- Job: the removable cover over the electronics and knuckles on the back of a robot hand. It carries no grip load, but gets knocks.
- Datum: wrist axis, z from the wrist face, back toward −y; mm.
- It fills an opening in a 1.4 thick metal shell and lies flush with it: y −35 at z 34, −36 at z 47 to 62, −31 at z 104. The opening's half width is about 16 at z 32, 26 at z 61 and 33 at z 81; then it runs out to both sides at z 89. Its two lower corners, at z 32, are rounded with a radius of 8.8.
- The shell has ledges 5 wide: tips at x ±16.8, z 44, outer face y −33.4; and x ±26.4, z 72, y −32.
- M2 threads for it at x ±45, y −15.5, z 91.6, along x.
- Screw heads on the board below reach y −30.7.
- Knuckles at x −33, −11, 11, 33 and z 114.5, 118, 115, 111.5. Each finger's back starts 2.5 above its knuckle.
- 200 a year, indoors.

At 200 a year a double-curved cover with hooks and ribs is cheapest printed, here in resin and then painted. The wall is 1.4 mm, like the shell's.

Two screws are enough, because the lower end hooks in. A tongue 18 mm wide reaches under the shell's edge, and the panel then swings shut. Two cross ribs, 5 mm wide, rest their ends on the four ledges, so a knock goes into the metal shell and not into the board. The ribs stop at y −31.2, which leaves 0.5 mm over the board's screw heads.

Tabs at both sides run down to the threads and are countersunk for flat heads. The upper edge has four humps, each 13.4 mm wide, that cover the knuckles. They end 2.1 mm above the axes, 0.4 mm short of the fingers' backs.

The part in CadQuery (millimetres):

```python
"""Back panel."""

import math
import cadquery as cq

CLEAR = {1.6: 1.8, 2: 2.2, 2.5: 2.7, 3: 3.4}  # ISO 273 clearance holes
FAR = 60  # a cut that goes right through
PLAY = 0.1  # beside a moving piece
SEAM = 0.3  # beside a printed cover
FINGERS = {"index": 114.5, "middle": 118, "ring": 115, "little": 111.5}  # height of each knuckle
FINGER_PITCH, FINGER_FAN, KNUCKLE_Y = 22, 2, -15
SMALL_R = 1.6
HOUSING_HALF = 9.8
HOUSING_BROW = -10.4
PARTING, WRIST_TOP = -9, 10.3
PALM_ROWS = [(4, 34.6, 30.8, -26, 23.6, 2.9, 4, 2.6, 0.1, 0), (WRIST_TOP, 36.7, 33.5, -28.2, 24, 3, 4, 2.6, 0.1, 0), (22, 40.2, 37.8, -32, 24.5, 3.2, 3.6, 2.6, 0.08, 0),
             (34, 43, 41.5, -35, 23.5, 3.4, 3.2, 2.6, 0.04, 0), (47, 44.8, 44, -36, 20, 3.5, 2.7, 2.7, 0, 0), (62, 45.7, 45.4, -36, 13.5, 3.6, 2.2, 2.9, 0, 0),
             (78, 46.5, 46.5, -35.3, 6.6, 3.6, 2.5, 3.2, 0, 0), (92, 47, 47, -33.6, 4.2, 3.6, 3.1, 3.4, 0, 1.6), (104, 46.8, 46.8, -30.8, 3.8, 3.9, 3.2, 3.4, 0, 3.9),
             (123, 46, 46, -25.8, 3.6, 4.5, 3.2, 3.4, 0, 4.6)]
WALL = 1.4
PANEL_EDGE = [(15.7, 32.6, 8.5), (25.8, 61, 150), (32.3, 80.6, 7), (50, 90.7)]  # the seam's right half: x, z, radius
PANEL_SIDE = -15.5
SIDE_SCREW_Y = PANEL_SIDE
PANEL_SCREW_Z = 91.6
SIDE_HEAD = 46.5
TAB_R = 2.8
HUMP_HALF, HUMP_RISE, HUMP_R, NOTCH_DROP = 6.7, 2.1, 4, 12
VALLEY_HALF = 9
TONGUE, TONGUE_Y = (9, 30, 36), -31.8  # under the shell's edge: half width, from, to; its inner face
LEDGES = [(16.8, 44, -33.4), (26.4, 72, -32)]
LEDGE_HALF = 2.5
PANEL_RIB_Y = -31.2
FRAME_EAR = (42.3, 45)
EAR_Z = (82.6, 95)
PLANES = {"X": ("YZ", 1), "Y": ("XZ", -1), "Z": ("XY", 1)}  # across each axis, and the way its normal points


def outline(axis, along, corners):
    """A closed wire across an axis, from corners (a, b) or (a, b, radius)."""
    points, ends = [cq.Vector(c[0], c[1], 0) for c in corners], []
    for k, (corner, p) in enumerate(zip(corners, points)):
        back, on = (points[k - 1] - p).normalized(), (points[(k + 1) % len(points)] - p).normalized()
        r, half = corner[2] if len(corner) > 2 else 0, back.getAngle(on) / 2
        reach = r / math.tan(half)
        ends.append((p + back * reach, p + (back + on).normalized() * (r / math.sin(half) - r) if r else None, p + on * reach))
    plane, way = PLANES[axis]
    here = ends[-1][2]
    path = cq.Workplane(plane).workplane(offset=way * along).moveTo(here.x, here.y)
    for start, middle, end in ends:
        if (start - here).Length > 1e-6:
            path = path.lineTo(start.x, start.y)
        if middle is not None:
            path = path.threePointArc((middle.x, middle.y), (end.x, end.y))
        here = end
    return path.close()


def oblong(a0, a1, b0, b1, r=0):
    return [(a0, b0, r), (a1, b0, r), (a1, b1, r), (a0, b1, r)]


def mirrored(half):
    return [*half, *((-c[0], *c[1:]) for c in reversed(half))]


def prism(axis, start, end, corners):
    return outline(axis, start, corners).extrude(PLANES[axis][1] * (end - start))


def point(place, p=(0, 0, 0)):
    return tuple(round(v, 4) for v in (place * cq.Location(cq.Vector(*p))).toTuple()[0])


def even(rows, count):
    """Rows at even steps, on curves that pass through the given ones and never overshoot them."""
    steps = [math.hypot(b[0] - a[0], max(abs(v - u) for u, v in zip(a[1:], b[1:]))) for a, b in zip(rows, rows[1:])]
    rates = [[(v - u) / h for u, v in zip(a, b)] for a, b, h in zip(rows, rows[1:], steps)]
    slopes = [rates[0], *([2 * p * q / (p + q) if p * q > 0 else 0 for p, q in zip(a, b)] for a, b in zip(rates, rates[1:])), rates[-1]]
    out = []
    for i in range(count):
        s, k = i * sum(steps) / (count - 1), 0
        while k < len(steps) - 1 and s > steps[k]:
            s, k = s - steps[k], k + 1
        t, h = s / steps[k], steps[k]
        out.append([(1 + 2 * t) * (1 - t) ** 2 * a + t * (1 - t) ** 2 * h * p + t * t * (3 - 2 * t) * b + t * t * (t - 1) * h * q
                    for a, b, p, q in zip(rows[k], rows[k + 1], slopes[k], slopes[k + 1])])
    return out


def full(value, fullness):
    return math.copysign(abs(value) ** (2 / fullness), value)


def spread(fine, count):
    """Points at even distances along a fine polyline, without its last."""
    run = [0]
    for a, b in zip(fine, fine[1:]):
        run.append(run[-1] + math.dist(a, b))
    points, i = [], 0
    for k in range(count):
        s = run[-1] * k / count
        while run[i + 1] <= s:
            i += 1
        t = (s - run[i]) / (run[i + 1] - run[i])
        points.append(cq.Vector(*(u + (v - u) * t for u, v in zip(fine[i], fine[i + 1]))))
    return points


def palm_section(z, thumb, little, back, front, n_back, n_thumb, n_little, flare, valley, middle=PARTING, inset=0):
    fine = []
    for k in range(481):
        t = (k + 120) * math.pi / 240
        c, s = (0 if k % 240 == 0 else math.cos(t)), (0 if k % 240 == 120 else math.sin(t))
        n, half = n_back if s < 0 else n_thumb if c < 0 else n_little, thumb if c < 0 else little
        x, y = half * full(c, n), (middle - back if s < 0 else front - middle) * full(s, n)
        fine.append((x * (1 + flare * y * y / (y + 8) / half) if x < 0 < y else x, middle + y, z))
    counts = (10, 20, 20, 10)
    points = [p for k, count in enumerate(counts) for p in spread(fine[120 * k:120 * k + 121], count)]
    dip = lambda x: sum(math.cos(math.pi / 2 * min(abs(x - k * FINGER_PITCH) / (VALLEY_HALF + inset / 2), 1)) ** 2 for k in (-1, 0, 1))
    points = [p + cq.Vector(0, valley * dip(p.x) * (p.y < middle), 0) for p in points]
    parameters = [0.0]
    for count in counts:
        for _ in range(count):
            parameters.append(parameters[-1] + 20 / count)
    return cq.Wire.assembleEdges([cq.Edge.makeSpline(points, periodic=True, parameters=parameters)])


def palm(inset=0):
    """The palm's skin, or the room that lies so far inside it."""
    rows = even(PALM_ROWS, 16)
    lean = lambda k, i: math.hypot(1, (rows[min(k + 1, 15)][i] - rows[max(k - 1, 0)][i]) / (rows[min(k + 1, 15)][0] - rows[max(k - 1, 0)][0]))
    sections = [palm_section(r[0] + (k == 15) * inset - (k == 0) * inset, *(r[i] + way * inset * lean(k, i) for i, way in ((1, -1), (2, -1), (3, 1), (4, -1))), *r[5:], inset=inset)
                for k, r in enumerate(rows)]
    return cq.Workplane(obj=cq.Solid.makeLoft(sections))


def knuckle_place(k):
    return cq.Location(cq.Vector(FINGER_PITCH * (k - 1.5), KNUCKLE_Y, list(FINGERS.values())[k]), cq.Vector(0, 1, 0), FINGER_FAN * (k - 1.5))


KNUCKLES = [knuckle_place(k) for k in range(4)]


def back_wall():
    """The back's skin in one, from which shell and panel are cut."""
    room = palm(WALL)
    for side in (-1, 1):  # lands for the frame's ears
        room = room.cut(prism("X", side * FRAME_EAR[1], side * FAR, oblong(-FAR, FAR, EAR_Z[0] - 1, EAR_Z[1] + 1)))
    return palm().cut(prism("Y", PARTING - SEAM, FAR, oblong(-FAR, FAR, -FAR, 3 * FAR))).cut(room)


def panel_field(more=0):
    """What the panel covers: the field on the back, and down the sides to its screw tabs."""
    r, edge = TAB_R + more, PANEL_SIDE + more
    sides = [(-FAR, 0), (edge, 0), (edge, PANEL_SCREW_Z - r), (SIDE_SCREW_Y + r, PANEL_SCREW_Z - r, r - more - 0.1), (SIDE_SCREW_Y + r, PANEL_SCREW_Z + 0.5 * r, 2.5),
             (edge, PANEL_SCREW_Z + 2 * r, 2.5), (edge, 130), (-FAR, 130)]
    back = outline("Y", 0, mirrored([*PANEL_EDGE, (PANEL_EDGE[-1][0], 130)]))
    if more:
        back = back.offset2D(more)
    return back.extrude(FAR).intersect(prism("X", -FAR, FAR, sides))


def hump_line():
    first, last = (point(KNUCKLES[k], (side * (HOUSING_HALF - 0.5), 0, HOUSING_BROW))[2] for k, side in ((0, -1), (3, 1)))
    corners = [(-FAR, first), (-45, first, SMALL_R)]
    for k, place in enumerate(KNUCKLES):
        corners += [(*point(place, (side * HUMP_HALF, 0, HUMP_RISE))[::2], HUMP_R) for side in (-1, 1)]
        if k < 3:
            a, b = point(place), point(KNUCKLES[k + 1])
            corners.append(((a[0] + b[0]) / 2, (a[2] + b[2]) / 2 - NOTCH_DROP, SMALL_R))
    return [*corners, (45.5, last, SMALL_R), (FAR, last)]


half, low, high = TONGUE
panel = (
    back_wall()
    .intersect(panel_field())
    .intersect(prism("Y", -FAR, FAR, [*hump_line(), (FAR, 0), (-FAR, 0)]))
)

# the tongue that hooks under the shell
within = palm(WALL / 2)
inner = palm(WALL + 2 * PLAY).intersect(prism("Y", -FAR, TONGUE_Y, oblong(-half, half, low, high, 3)))
root = within.intersect(prism("Y", -FAR, TONGUE_Y, oblong(-half, half, PANEL_EDGE[0][1] + 0.4, high + 0.5)))
panel = panel.union(root).union(inner)

for tip, z, face in LEDGES:  # ribs, whose ends lie on the shell's ledges
    rib = prism("Z", z - LEDGE_HALF, z + LEDGE_HALF, mirrored([(FAR, -FAR), (FAR, face), (tip - 2 * SEAM, face), (tip - 2 * SEAM, PANEL_RIB_Y)]))
    panel = panel.union(rib.intersect(within).intersect(panel_field(-SEAM)))

# countersunk screw holes in the side tabs
head_r, screw_r = 4.5 / 2, CLEAR[2] / 2
screw = (
    cq.Workplane("XY", origin=(0, SIDE_SCREW_Y, PANEL_SCREW_Z))
    .polyline([(SIDE_HEAD + 1, 0), (SIDE_HEAD + 1, head_r), (SIDE_HEAD, head_r), (SIDE_HEAD - head_r + screw_r, screw_r),
               (SIDE_HEAD - 1.6, screw_r), (SIDE_HEAD - 1.6, 0)])
    .close()
    .revolve(360, (0, 0, 0), (1, 0, 0))
)
panel = panel.cut(screw).cut(screw.mirror("YZ"))

result = panel
```
